Above the leading edge of a robot's scrubbing rollers, this part spreads clean water over their width.

- It lies crosswise on a sheet metal hood, with its axis 8 mm above the hood. y is measured from the robot's middle.
- The hood has eleven 6 mm holes straight below the axis, 33 mm apart from y = -165 to 165. Water must fall through them evenly.
- Two clamping clips for 8 mm tube, 12 mm wide, hold it at y = -152 and 114.
- A rubber elbow for 8 mm tube feeds it. It covers 12 mm, and its stop lies at y = -224.
- A rubber cap covers 10 mm at the other end, with its stop at y = 184.
- The flow is 0.5 l/min, with mild alkaline cleaner in the water.
- It gets knocked when rollers are changed.
- 1,000 a year.

Clips, elbow and cap all take 8 mm tube, so the bar is a piece of stainless 304 tube, 8 × 1 mm and 408 mm long. It stands the cleaner and knocks better than a plastic tube would. It is sawn to length, and the jets are drilled in a jig.

Even flow settles the jets' size. Eleven holes of 1 mm have 8.6 mm² together, against 28 mm² in the 6 mm bore. The water moves at 0.3 m/s in the tube and at about 1 m/s through the jets, so nearly all the pressure is lost at the jets and the last one gets nearly as much as the first.

The jets go through one wall only and stand over the middle of the hood's holes, with 2.5 mm around each for a bar that is clamped slightly turned. No jet lies under a clip or under the rubber ends. Jets of 1 mm can clog, so the water must be strained first.

The part in FreeCAD (millimetres):

```python
"""Spray bar."""

import FreeCAD as App
import Part
from FreeCAD import Vector

SPRAY_D = 8
SPRAY_ENDS = (-224, 184)
JETS = range(-165, 166, 33)
JET_D = 1
Y = Vector(0, 1, 0)
Z = Vector(0, 0, 1)

start = Vector(0, SPRAY_ENDS[0], 0)
length = SPRAY_ENDS[1] - SPRAY_ENDS[0]

bar = Part.makeCylinder(SPRAY_D / 2, length, start, Y)
bore = Part.makeCylinder((SPRAY_D - 2) / 2, length, start, Y)
jets = [Part.makeCylinder(JET_D / 2, 5, Vector(0, y, 0), -Z) for y in JETS]

result = bar.cut(bore).cut(jets)
Part.show(result)
```
